On our crawler a servo on the front axle steers the right wheel through one push-pull link. Please design the bar between its two ball joints; 150 a year.

The ball centres must be 86 mm apart, adjustable by a turn or so when the steering is set up. Both joints are bought nylon rod ends: from ball centre to the end of the shank is 18 mm, and the shank is tapped M4, 7.5 mm deep. A thin M4 nut, 2 mm high, locks one of them.

The servo can push or pull with 190 N when a wheel is jammed. The link lies in the open ahead of the axle, at about hub height, so it hits rocks and gets wet.

86 mm less two rod ends of 18 mm leaves 50 mm between the shanks. With 6 mm screwed into each end the bar is 62 mm long, and 1.5 mm of spare thread depth at each end allows adjustment. The thread runs 4 mm beyond the shank, which gives the lock nut room.

A plain 4 mm bar serves as it comes, sawn, chamfered and threaded M4 at both ends. Buckling doesn't decide it: over 86 mm, π² × 210,000 × 12.6 / 86² = 3,500 N, against 190. Aluminium of the same size would also carry the push. The link sits where rocks strike it sideways, though, and alloy steel takes a much harder knock before it stays bent and spoils the steering.

Nickel plating keeps rust off the threads, so the link can still be adjusted after wet runs.

The part in build123d (millimetres):

```python
"""Drag link."""

from build123d import *

CASTER = 32  # the kingpins lean back
KINGPIN_X = 71
ARM_L = 24
ARM_Z = (3.5, 7.5)
BALL_L = 7
ROD_END_L = 18
STEERING_ROD_D = 4
ROD_THREAD_L = 6
SERVO_AXIS_X = -10
SERVO_SPLINE_Z = (10.2, 14.2)
SERVO_Y, SERVO_Z = 12, 30  # its ears, from the front axle
HORN_R = 25
HORN_T = 8.5
HORN_TRIM = 4  # lengthens the drag link, so that a stall pulls alike at both locks, 190 N at most, far from dead centre
HORN_SOCKET_L = 3.6


def outline(points, plane=Plane.XY):
    """A sketch through the points (u, v) or (u, v, corner radius), facing the way that its plane does."""
    corners = [tuple(p[:2]) for p in points]
    if sum(a[0] * b[1] - b[0] * a[1] for a, b in zip(corners, corners[1:] + corners[:1])) < 0:
        corners.reverse()
    with BuildSketch(plane) as sketch:
        Polygon(*corners, align=None)
        for u, v, radius in (p for p in points if len(p) == 3):
            fillet(sketch.vertices().sort_by_distance((u, v, 0))[0], radius)
    return sketch.sketch


def both_sides(points, column=0):
    """The points and, in reverse, their mirror images."""
    return [*points, *(tuple(-v if k == column else v for k, v in enumerate(p)) for p in reversed(points))]


def turned(section):
    """Adds a half section (radius, z), revolved about z."""
    revolve(outline(section, Plane.XZ), Axis.Z)


def steering_rod_section(length):
    """Between the rod ends it is that long; both ends are M4."""
    tip, r = length / 2 + ROD_THREAD_L, STEERING_ROD_D / 2
    return both_sides([(0, tip), (r - 0.5, tip), (r, tip - 0.5)], 1)


HORN_Z = SERVO_SPLINE_Z[1] - HORN_SOCKET_L
FORWARD = Rot(-90, 0, 0)


def spot(frame, x=0.0, y=0.0, z=0.0):
    return (frame * Pos(x, y, z)).position


SERVO_FRAME = Pos(0, SERVO_Y, SERVO_Z) * FORWARD
DRAG_BALL_Z = ARM_Z[0] - 1.5 * BALL_L
HORN_BALL_Z = HORN_Z + HORN_T + BALL_L / 2


def drag_ball(steer):
    """The drag link's ball on the right knuckle, seen from the servo's output."""
    on_axle = Rot(CASTER, 0, 0) * Pos(KINGPIN_X, 0, 0) * Rot(0, 0, -steer) * Pos(0, ARM_L, DRAG_BALL_Z)
    return spot((SERVO_FRAME * Pos(SERVO_AXIS_X, 0, HORN_BALL_Z)).inverse() * on_axle)


DRAG_LINK_L = round((drag_ball(0) - Vector(0, HORN_R)).length - 2 * ROD_END_L) + HORN_TRIM
length = DRAG_LINK_L

with BuildPart() as rod:
    turned(steering_rod_section(length))

result = rod.part
```
